Water runs off the side door of a wet blasting cabinet when it is opened, and some comes over the sill. We want it caught below the door and led back inside, not left on the workshop floor. Measure x out from the flat side wall, y back from the cabinet's front and z up from the floor. The clear doorway runs from y 133 to 732. The door is hinged at y 767, and its lower edge swings past at z 894. Two 14 mm holes through the wall, at y 300 and 565, z 826, lead into the hopper. The water carries fine grit, which must not settle in corners. There is no other load. One goes on each of 200 cabinets a year.

The tray is an open trough whose back is the cabinet wall itself. Its mouth is 639 mm long inside, 20 mm more than the doorway at each end, and 43 mm wide. The top edge lies at z 874, 20 mm under the swinging door.

The tray misses what drips off the door once it is open wide. The door's free end passes the 43 mm mouth at about 4°, and at 90° it drips more than 600 mm out, on the workshop floor. No tray on the wall can reach that far, so the door must be held ajar, its free edge no more than 40 mm out, until it has drained. I have asked the door's designer for a label that says so, 100 by 60 mm, between the handle and the free edge. Whoever swings the door wide at once still wets the floor.

The front slopes from 48 mm out at the top to 3 mm at the foot, and the ends slope in by 45 mm. Water and grit so run to a narrow floor along the wall, where the holes are. At the holes that floor is at z 824 and they reach down to 819, so no water is held back. A level floor, about 6 mm wide and square against the wall, would hold grit, as its ends lie over 140 mm from the nearest hole. So once the tray is bonded on, I lay a bed of resin paste on the floor and keep the holes clear; the model includes it. The bed rises from z 824 at each hole to 834 at the ends and 836 midway between the holes. Its last 8 mm turn up against the wall, by 8 mm midway and by nothing at the holes. What grit still lies there is rinsed down to the holes.

The same slopes let the tray leave a one-piece open mould. I lay it by hand in glass mat and epoxy, its sloping walls about 4 mm thick, with 14 mm outside corners, and bond its edges to the wall.

The model, in build123d:

```python
"""Drip tray. y = 0 is its middle, 432.5 back from the cabinet's front; z = 0 is its foot, 814 over the floor."""

from build123d import *

THIN_WALL = 4  # laminate of the sloping walls, about
TRAY_FRONT = 108
TRAY_REAR = 757
TRAY_H = 60
TRAY_OUT = 48
TRAY_HIP, TRAY_R = 45, 14  # its ends slope in, and its corners are round
TRAY_DRAIN_Y = (300, 565)  # the holes in the wall, from the cabinet's front
BED_TOP, BED_EDGE = 22, 8  # resin paste on the floor: its height midway between the holes, and the edge that turns up against the wall
CUT = Mode.SUBTRACT


def tray_form(inset):
    """A trough against the wall x = 0, smaller by inset."""
    rise = TRAY_H - THIN_WALL
    with BuildPart() as form:
        for z in (2 * inset, rise, TRAY_H):
            short = max(1 - z / rise, 0)
            with BuildSketch(Plane((TRAY_OUT - inset - short * (TRAY_OUT - 3), 0, z))):
                RectangleRounded(2 * TRAY_OUT, TRAY_REAR - TRAY_FRONT - 2 * (inset + short * TRAY_HIP), TRAY_R - inset, align=(Align.MAX, Align.CENTER))
        loft(ruled=True)
        split(bisect_by=Plane.YZ)
    return form.part


def floor_bed():
    """All that lies under the paste's top, which falls to both holes and turns up toward the wall x = 0."""
    end, drain = (TRAY_REAR - TRAY_FRONT) / 2, (TRAY_DRAIN_Y[1] - TRAY_DRAIN_Y[0]) / 2
    low = 2 * (THIN_WALL + 1) - 1  # just under the laminate's floor, which stays bare at the holes
    with BuildPart() as bed:
        for x, up in ((-BED_EDGE, 2 * BED_EDGE), (BED_EDGE, 0), (TRAY_OUT, 0)):
            high = BED_TOP + up
            with BuildSketch(Plane.YZ.offset(x)):
                Polygon((-end, 0), (-end, high), (-drain, low), (0, high), (drain, low), (end, high), (end, 0), align=None)
        loft(ruled=True)
    return bed.part


with BuildPart() as room:
    add(tray_form(THIN_WALL + 1))
    add(floor_bed(), mode=CUT)

with BuildPart() as tray:
    add(tray_form(0))
    add(room.part, mode=CUT)

result = tray.part
```
